The hand control of a contactor: it slides up a flat track, between two low walls, from off (0) to automatic (3.8) and on (9.9 mm). Forward is from the track; up, left and right are from the handle's centre at off.

- Track walls: 1.5 high; the right one's face is 2.35 right, the left one's 5.3 left, and the left one ends 5.5 up.
- Two runners: 4.7 apart, 13.9 to 24.5 up, tops 7.6 forward; they keep the slider from tilting.
- Front wall: 9.2 to 11.7 forward, slot 6.1 wide, 15.2 high.
- Push rod: 2.4 mm, 10 below, stands up to 1.5 proud; press it flush at off only.
- Contact carriage: a 2 mm round follower, back 0.6 forward, 8 up, 2.5 to 5.4 left, where its arm begins. On lifts it 2.5 mm against 14 N; contacts touch at 1.5. It holds the slider there until the coil lifts it 0.4 more.
- Fixed bump: 1.7 high, 17.3 to 20.7 up; it separates off from automatic.
- Return spring: 2.8 mm, 6.1 forward, far end 29 up.
- Locking rocker: 2.4 thick, on a 1 mm pin 12.4 forward, 1.6 left, inside the handle.

Fingers push up to 60 N. 200,000 a year.

Four jobs depend on one sliding movement, so one moulding carries all the cams. Acetal slides well unlubricated and makes a lasting spring finger.

The handle is 5.7 wide and 5.3 high, so the slot's ends stop it after 9.9 mm. A pocket between two cheeks takes the rocker and its pin. A plate behind the front wall shuts the slot.

The lifting ramp rises at 42 degrees for the first 1.5 mm, then at 20 degrees once the contacts push back. Its crest stands 0.15 above the resting place, so the follower holds the slider. The coil's extra 0.4 mm clears the crest by 0.25, and the spring takes the slider back.

At the lower end, a 45 degree ramp presses the rod in, and a flat keeps it flush at off. A finger, 15 mm long, passes the bump; it thins from 2.4 to 1.1 to spread the bending. The 4.4 mm sole has 0.15 to the right wall, and the ramp's flank 0.2 to the left one. The plate rides 0.1 in front of the runners. The body is cored to keep its walls even.

The part in OpenSCAD (millimetres):

```openscad
// Slider, at off. x runs forward, y to the right and z up; the brief's datum lies at [TRACK, LEVER_Y, LEVER_Z].

$fn = 96;

EPS = 0.01;
BOTH = [1, -1];
WALL = 1.2;
PLAY = 0.2;
SLIP = 0.1;
CEILING = 64.2;
GAP = 1.5;
TRACK = 55;
LEVER_Y = -8.8;
LEVER_Z = -8;
ON = 9.9;
SLOT_W = 6.1;
HANDLE_H = 5.3;
HANDLE_X = 72.5;
SOLE_W = 4.4;
SLIDER_Z = [-20.8, -5.9];
SLIDER_FACE = CEILING - 0.3;
RAMP_Y = -13.9;
RUNNER_Z = [5.9, 16.5];
FOLLOWER_X = 56.6;
FOLLOWER_D = 2;
LIFT = 2.5;
CREST = 0.15;
RAMP_STEEP = 42;  // degrees, before the contacts touch
RAMP_GENTLE = 20;  // degrees, after the contacts touch
FINGER_Z = 9.1;
FINGER_T = [2.4, 1.1];
BUMP = 1.7;
SLIDER_SPRING_X = 61.1;
LEVER_SEATS = [3, 21];
LOCK_X = 67.4;
LOCK_Y = -10.4;
LOCK_T = 2.4;
LOCK_TURN = 28;
LOCK_PIN = [1, 5];
LOCK_TAIL = 3.4;
LOCK_R = 2.55;
LOCK_HUB = 1.1;
LOCK_FLANK = 25;
LOCK_CHAMFER = 0.55;
LOCK_SPRING_R = 3.2;
LOCK_NOSE_R = 0.45;
LOCK_CLICK = 0.3;
LOCK_NOSE = LOCK_SPRING_R * [sin(LOCK_TURN / 2), cos(LOCK_TURN / 2)];
ROD_Z = -18;
ROD_LIFT = 1.5;
SLIDER_SPRING = [2.8, LEVER_SEATS[1] - LEVER_SEATS[0]];

toe = SLIDER_Z[0];
heel = SLIDER_Z[1];
face = SLIDER_FACE;
seat = LEVER_SEATS[0];
under = face - WALL;
rest = FOLLOWER_X - FOLLOWER_D / 2;
clear = TRACK + BUMP + SLIP;

function span(middle, size) = [middle - size / 2, middle + size / 2];

// Points on the arc from a through b to c, less than half a turn.
function arc(a, b, c, n = 24) =
    let (
        d = 2 * (a.x * (b.y - c.y) + b.x * (c.y - a.y) + c.x * (a.y - b.y)),
        m = [(a * a) * (b.y - c.y) + (b * b) * (c.y - a.y) + (c * c) * (a.y - b.y),
             (a * a) * (c.x - b.x) + (b * b) * (a.x - c.x) + (c * c) * (b.x - a.x)] / d,
        u = a - m,
        v = c - m,
        start = atan2(u.y, u.x),
        sweep = atan2(u.x * v.y - u.y * v.x, u * v)
    )
    [for (i = [0 : n]) m + norm(u) * [cos(start + sweep * i / n), sin(start + sweep * i / n)]];

// A rib or pocket between two limits on each axis.
module block(x, y, z) {
    translate([min(x), min(y), min(z)])
        cube([abs(x[1] - x[0]), abs(y[1] - y[0]), abs(z[1] - z[0])]);
}

// An outline in x and z, extruded from y[0] to y[1].
module profile(points, y) {
    translate([0, max(y), 0])
        rotate([90, 0, 0])
            linear_extrude(abs(y[1] - y[0]))
                polygon(points);
}

// The section of the handle: straight sides and arched ends.
module barrel(width, height) {
    y = width / 2;
    z = height / 2 - 0.35;
    polygon(concat(
        arc([-y, -z], [0, -height / 2], [y, -z]),
        arc([y, z], [0, height / 2], [-y, z])
    ));
}

// The lock's room in the handle: its rear wall stops the tail, a ledge the head, and a ridge holds the spring's nose.
module lock_pocket() {
    front = LOCK_R + SLIP;
    ledge = LOCK_HUB + 0.3;
    floor_y = LOCK_NOSE.y + LOCK_NOSE_R;
    crest = LOCK_SPRING_R + LOCK_NOSE_R - LOCK_CLICK;
    foot = LOCK_NOSE.x - SLIP;
    flank = [for (x = [front, ledge]) [x, (LOCK_R - x) * tan(LOCK_FLANK)]];
    ridge = [[foot, floor_y], [0.1, crest], [-0.1, crest], [-foot, floor_y]];
    half = (LOCK_T + PLAY) / 2;
    bevel = LOCK_CHAMFER - 0.15;
    back = -LOCK_TAIL - 1;

    intersection() {
        linear_extrude(2 * LOCK_T, center = true)
            polygon(concat([[-LOCK_TAIL, -LOCK_R], [front, -LOCK_R]], flank, [[ledge, floor_y]], ridge,
                           [[-LOCK_TAIL, floor_y]]));
        profile([[back, -half], [front - bevel, -half], [front, bevel - half], [front, half - bevel],
                 [front - bevel, half], [back, half]], [-5, 5]);
    }
    block([0, -LOCK_TAIL - 0.5], [-LOCK_R, 0.3], span(0, 1.7));  // clears the gate's mark on the tail
}

// Handle, with a nick for a screwdriver
module handle() {
    difference() {
        intersection() {
            translate([face - EPS, LEVER_Y, LEVER_Z])
                rotate([90, 0, 90])
                    linear_extrude(HANDLE_X - face + EPS)
                        barrel(SLOT_W - 2 * PLAY, HANDLE_H);
            translate([HANDLE_X, LEVER_Y, LEVER_Z])
                profile(concat(
                    [[-10, 2.7]],
                    arc([-3.2, 2.7], [-1.4, 2.3], [0.2, 1.3]),
                    arc([0.2, -1.3], [-1.4, -2.3], [-3.2, -2.7]),
                    [[-10, -2.7]]
                ), [-SLOT_W, SLOT_W]);
            translate([HANDLE_X - 10, LEVER_Y, LEVER_Z])
                linear_extrude(2 * HANDLE_H, center = true)
                    offset(r = 1)
                        square([20 - 2, SLOT_W - 2 * PLAY - 2], center = true);
        }
        block([LOCK_X + LOCK_R, HANDLE_X + EPS], [LEVER_Y, 0], span(LEVER_Z, 1.5));
    }
}

// Plate that shuts the slot
module plate() {
    end = RUNNER_Z[0] + 0.6;
    profile([[face - 0.35, end], [face, end - 1.5], [face, -14.3], [face - 1.5, toe], [under - 1.5, toe],
             [under, -14.3], [under, end]], span(LEVER_Y, 8));
}

// Cored body with the push rod's ramp and the spring's seat
module body() {
    root = clear + FINGER_T[0] + 1;
    lip = SLIDER_SPRING_X - SLIDER_SPRING[0] / 2;
    difference() {
        profile([[TRACK, heel], [TRACK, toe + ROD_LIFT + SLIP], [TRACK + ROD_LIFT + SLIP, toe], [under - 1, toe],
                 [under + 0.5, -14.3], [under + 0.5, seat], [lip, seat], [root, heel]], span(LEVER_Y, SOLE_W));
        for (s = BOTH)
            profile([[TRACK + WALL, heel - 2], [TRACK + WALL, ROD_Z], [TRACK + 2.4, toe + WALL],
                     [under - 1.4, toe + WALL], [under - 0.1, -14.3], [under - 0.1, seat - WALL],
                     [lip + WALL, seat - WALL], [root + WALL, heel - 2]],
                    [LEVER_Y + s * 0.7, LEVER_Y + s * (SOLE_W / 2 + EPS)]);
    }
    translate([SLIDER_SPRING_X, LEVER_Y, seat - EPS])
        cylinder(r = 1, h = 7.5 + EPS);
}

// Lifting ramp, with a tail that stays beside the track's left wall at on
module ramp() {
    steep = tan(RAMP_STEEP);
    gentle = tan(RAMP_GENTLE);
    crest = 0.7 - ON;
    knee = crest + (LIFT + CREST - GAP) / gentle;
    nose = knee + GAP / steep;
    tail = toe + ROD_LIFT + SLIP;
    profile([[TRACK, nose - 0.4], [rest, nose], [rest + GAP, knee], [rest + LIFT + CREST, crest],
             [rest + LIFT, crest - CREST / gentle], [rest + LIFT, -ON - 1], [TRACK + WALL, -ON - 1],
             [TRACK + WALL, tail], [TRACK, tail]], [RAMP_Y, LEVER_Y]);
}

// Detent finger
module finger() {
    profile([[clear, heel - EPS], [clear, FINGER_Z - 0.85], [TRACK, FINGER_Z - 0.2], [TRACK, FINGER_Z + 0.2],
             [clear, FINGER_Z + 0.85], [clear + FINGER_T[1], FINGER_Z + 0.85], [clear + FINGER_T[0], heel],
             [clear + FINGER_T[0], heel - EPS]], span(LEVER_Y, SOLE_W));
}

module slider() {
    difference() {
        union() {
            difference() {
                union() {
                    handle();
                    plate();
                }
                // The lock's pocket and pivot
                translate([LOCK_X, LOCK_Y, LEVER_Z]) {
                    lock_pocket();
                    cylinder(d = LOCK_PIN[0], h = 2 * HANDLE_H, center = true);
                }
            }
            body();
            ramp();
        }
        // Room for the detent finger to bend
        block([TRACK - EPS, clear + 1], span(LEVER_Y, SOLE_W + 2 * PLAY), [heel, 0]);
    }
    finger();
}

slider();
```
